Four of these stand at the corners of the welded frame between a robot's chassis and its cabinet.

Datum: the top face of the lower frame member.

- Lower and upper frame members are 30 mm square steel tubes, 347 mm apart. The post is welded between them.
- On two of the posts, a bracket for an infrared sensor is held by two M4 screws, 158 and 186 mm up. It sits on the face that looks toward the robot's middle along its length. They can only be fitted from that side.
- One piece should fit every corner.
- Load: up to 850 N down, and 36 N sideways at the top when the robot brakes.
- Painted after welding; dry indoor use.
- 400 a year.

The loads are small, so the neighbours choose the section. Tube of 30 x 30 x 2 mm in S235 meets the frame members flush on the corner's two outer sides and welds all round. It is sawn to 347 mm.

850 N on about 190 mm² at the screw holes is 4.5 MPa. In braking the post bends between two welded ends, with 36 N x 347/2 = 6.2 N m, which adds little more than 3 MPa.

The bracket's screws need threads that can be set from one side, and a 2 mm wall is too thin to tap well for M4. I drill 6 mm holes for rivet nuts, which are pulled up from outside once the frame is painted.

The pair of holes is repeated on the opposite face, so a post that is turned half round is still right. The spare holes stay empty.

Turned end for end, a post would carry its holes 3 mm too high, at 161 and 189 mm, and the sensor has only 1 mm round it in its window. So the upper end is marked when the holes are drilled, and is welded uppermost.

The model, in CadQuery:

```python
"""Pedestal post. z is the height above the floor: the datum, the lower frame member's top face, is at z = 360. x runs along the robot."""

import cadquery as cq

BOTH = (-1, 1)
RIVET_NUT_HOLE = {3: 5, 4: 6, 5: 7, 6: 9}
CHASSIS_TOP = 330
DECK_Z = 737
LINK_Z = 532
TUBE = 30
TUBE_WALL = 2


def rounded(w, h, r, z0, z1):
    """A bar with round corners, from z0 to z1."""
    return (
        cq.Workplane("XY", origin=(0, 0, z0))
        .rect(w, h)
        .extrude(z1 - z0)
        .edges("|Z")
        .fillet(r)
    )


def box_section(w, h, z0, z1):
    bore = rounded(w - 2 * TUBE_WALL, h - 2 * TUBE_WALL, TUBE_WALL, z0, z1)
    return rounded(w, h, 2 * TUBE_WALL, z0, z1).cut(bore)


holes = (
    cq.Workplane("YZ", origin=(0, 0, LINK_Z))
    .pushPoints([(0, e * 14) for e in BOTH])
    .circle(RIVET_NUT_HOLE[4] / 2)
    .extrude(TUBE, both=True)
)

post = box_section(TUBE, TUBE, CHASSIS_TOP + TUBE, DECK_Z - TUBE).cut(holes)

result = post
```
